Housing for a robot arm's large joint, 600 a year. Datum: where the joint's axis z crosses the neck's axis x at a right angle.

The joint module slides in from below. Its 140 mm flange seats upward against a face at z = −49.5, held by ten M5 screws from below on a 128 mm circle, which reach 10.5 mm in. Above that it is 116 mm across, up to z = 45.5. A lip seal for a 140 mm bore closes the lower end, and the next part turns below z = −81.

The neck ends at x = 95. It takes a 135.9 mm spigot, 15 mm deep, with ten radial M5 threads 6.5 mm in; a 13 mm rubber band covers the screws. A 3 mm dowel stands 3.5 mm out of the spigot's end, at y = 62.5 and z = 0, and clocks it. A cap about 153 mm across sits on the plane z = 60 + 0.35x, with six M3 screws on a 138 mm circle. A gasket, 0.8 mm thick when squeezed, lies between; under each screw a level 6.4 mm pad of the cap reaches 1.4 mm below the plane.

Worst torque: 610 Nm, when the brake slips. Cables run from neck to cap. Splashes must stay out.

Milled from solid, this would start as a block of nearly 12 kg, most of it chips. It is sand-cast in A356 round one core, and only the bores, holes and joining faces are machined.

Below the ledge, between the barrel's wall and the web behind the socket, an open neck would thin that core to a fin of sand 0.5 mm thick and about 14 mm deep, which would break off. So this slit is filled with metal wherever it would be under 5 mm wide, which is up to 26.5 mm to either side of the middle.

The barrel is 152 mm across with 4.5 mm walls; the neck is 151 mm with 4.8 mm. At 610 Nm the neck bends with about 8 MPa, so what the foundry can fill sets the wall, not strength. A 4.5 mm blend joins the two.

A 140.1 mm seat centres the module. Above it a ledge 12 mm thick, open to 117 mm, takes the ten M5 threads and lets the motor pass with 0.5 mm all round.

At the sloping rim the wall turns inward to 117 mm, which gives the gasket a wide face and the M3 threads some metal. On the low side the motor passes this opening too, with the same 0.5 mm, which a cast surface does not hold. So it is bored along with the ledge, and in the casting `housing_room` leaves 2 mm of stock in both. Small level spot faces let the cap's screws pull square. The socket's mouth is cut to 149 mm outside, so the band lies in a step. Paint closes the cast surface.

The model, in CadQuery:

```python
"""Large housing."""

import math
import cadquery as cq

SEAT_PLAY = 0.1  # a housing's milled seat is this much over its joint module, and a socket over its spigot
RIM_SLOPE = 0.35
LIP = 10
CORE_FIN = 5  # a thinner fin of sand would break off the core


class LARGE:
    """Sizes of the large joint. Stations run along its axis from the housing's output face."""

    d, wall, output, neck, blend, rim = 152, 4.5, 80.5, 95, 4.5, 60
    cap_circle, cap_screws, cap_start, band = 138, 6, 30, 13
    socket, socket_depth, spigot_wall, seam_screw, seam_screws = 136, 15, 11, (5, 16), 10
    bearing_d, bearing_at, bearing_w, bearing_circle, bearing_screw = 140, 6, 20, 128, (5, 30)
    case_flange, ledge_thick, case_d = 5, 12, 116
    neck_d, band_seat, throat = d - 1, d - 3, socket - 2 * spigot_wall
    seat = bearing_d + SEAT_PLAY
    ledge = bearing_at + bearing_w + case_flange


PITCH = {2.5: 0.45, 3: 0.5, 4: 0.7, 5: 0.8, 6: 1, 8: 1.25, 10: 1.5, 12: 1.75}
CLEAR = {2.5: 2.9, 3: 3.4, 4: 4.5, 5: 5.5, 6: 6.6, 8: 9, 10: 11, 12: 13.5}
SINK = 0.3  # countersunk heads lie this far under the face
PAD_D, PAD_DEPTH = 6.4, 1.4  # a pad under each screw bears on the housing, and sets the gasket's squeeze


def turn(profile):
    """Revolves a profile of (radius, z) about Z."""
    return cq.Workplane("XZ").polyline(profile).close().revolve(360, (0, 0), (0, 1))


def rod(d, z0, z1):
    return cq.Workplane("XY", origin=(0, 0, z0)).circle(d / 2).extrude(z1 - z0)


def neck_mouth(tool, neck):
    return tool.rotate((0, 0, 0), (0, 1, 0), 90).translate((neck, 0, 0))


def socket_holes(j):
    """Radial screws under the band, and the hole of the clocking dowel"""
    d = j.seam_screw[0]
    depth = (j.band_seat - j.socket) / 2 + 0.5
    mouth = 1.12 * d + SINK
    screw = (
        turn([(0, 1), (mouth + 1, 1), (CLEAR[d] / 2, CLEAR[d] / 2 - mouth), (CLEAR[d] / 2, -depth), (0, -depth)])
        .rotate((0, 0, 0), (0, 1, 0), 90)
        .translate((j.band_seat / 2, 0, -j.band / 2))
    )
    screws = [screw.rotate((0, 0, 0), (0, 0, 1), k * 360 / j.seam_screws) for k in range(j.seam_screws)]
    dowel = turn([(0, 0), (3.1 / 2, 0), (3.1 / 2, -4), (0, -4 - 0.3 * 3.1)])
    return [*screws, dowel.translate((0, (j.socket - j.spigot_wall) / 2, -j.socket_depth))]


def machine_socket(body, j, neck):
    bore = [(0, 1), (j.socket / 2 + 1.5, 1), (j.socket / 2, -0.5), (j.socket / 2, -j.socket_depth), (0, -j.socket_depth)]
    seat = [(j.band_seat / 2, -j.band), (j.d / 2 + 2, -j.band), (j.d / 2 + 2, 1), (j.band_seat / 2, 1)]
    for tool in (turn(bore), turn(seat), *socket_holes(j)):
        body = body.cut(neck_mouth(tool, neck))
    return body


def housing_outside(j, neck):
    """Barrel and neck, blended, running on past the three machined faces."""
    barrel = cq.Workplane("XY").cylinder(2 * j.d, j.d / 2).rotate((0, 0, 0), (0, 0, 1), 180)
    return (
        barrel.union(cq.Workplane("YZ").circle(j.neck_d / 2).extrude(neck + 10))
        .edges()
        .filter(lambda e: e.geomType() not in ("CIRCLE", "LINE"))
        .fillet(j.blend)
    )


def housing_room(j, neck):
    """The cored room."""
    inside, narrow, ledge = j.d / 2 - j.wall, j.case_d / 2 + 0.5, j.ledge - j.output
    shelf, web = ledge + j.ledge_thick, neck - j.socket_depth - 4
    slit = math.sqrt((j.d / 2 - 0.5 + CORE_FIN) ** 2 - web**2)  # this far to either side, the sand between barrel and web would be too thin
    low, high = (j.rim - LIP + RIM_SLOPE * x for x in (-j.d, j.d))
    lip = (
        cq.Workplane("XZ")
        .polyline([(-j.d, low), (j.d, high), (j.d, 2 * j.d), (-j.d, 2 * j.d)])
        .close()
        .extrude(j.d, both=True)
    )
    room = rod(2 * inside, shelf, j.d).faces("<Z").edges().fillet(3).cut(lip)
    room = room.union(cq.Workplane("YZ").circle((j.neck_d - 2 * j.wall - 0.6) / 2).extrude(web))
    # stays metal below the throat
    room = room.cut(
        cq.Workplane("XY", origin=(0, 0, shelf - 1 - j.d)).box(2 * j.d, 2 * slit, j.d, centered=(True, True, False))
    )
    room = room.union(cq.Workplane("YZ").circle(j.throat / 2).extrude(neck))
    room = room.cut(rod(j.d - 1, -j.d, shelf))
    room = room.union(rod(2 * narrow, ledge, j.d))  # the lip is bored along with the ledge
    return room.union(rod(j.seat, -j.d, ledge))


def housing_holes(j):
    module = (
        cq.Workplane("XY", origin=(0, 0, j.ledge - j.output))
        .polarArray(j.bearing_circle / 2, 180 / j.seam_screws, 360, j.seam_screws)
        .circle(j.bearing_screw[0] / 2)
        .extrude(j.ledge_thick + 1.5)
    )
    spot = rod(PAD_D + 1.1, -PAD_DEPTH, PAD_DEPTH)
    core = 3 - PITCH[3]
    end = 4.6 + 2 * PITCH[3]
    cap = turn(
        [(0, 0), (3 / 2, 0), (3 / 2, -4.6), (core / 2, -4.6), (core / 2, -end), (0, -end - 0.3 * core)]
    ).translate((0, 0, -PAD_DEPTH))
    holes = [module]
    for k in range(j.cap_screws):
        angle = math.radians(j.cap_start + k * 360 / j.cap_screws)
        x, y = j.cap_circle / 2 * math.cos(angle), j.cap_circle / 2 * math.sin(angle)
        place = (x, y, j.rim + RIM_SLOPE * x)
        holes += [spot.translate(place), cap.translate(place)]
    return holes


def make_housing(j, neck):
    # output face, neck face and sloping rim
    faces = (
        cq.Workplane("XZ")
        .polyline([
            (-j.d, -j.output),
            (neck, -j.output),
            (neck, j.rim + RIM_SLOPE * neck),
            (-j.d, j.rim - RIM_SLOPE * j.d),
        ])
        .close()
        .extrude(j.d, both=True)
    )
    housing = housing_outside(j, neck).intersect(faces).cut(housing_room(j, neck))
    housing = housing.cut(
        turn([(0, -j.output), (j.seat / 2 + 0.5, -j.output), (j.seat / 2, 0.5 - j.output), (0, 0.5 - j.output)])
    )
    housing = machine_socket(housing, j, neck)
    for hole in housing_holes(j):
        housing = housing.cut(hole)
    return housing


result = make_housing(LARGE, LARGE.neck)
```
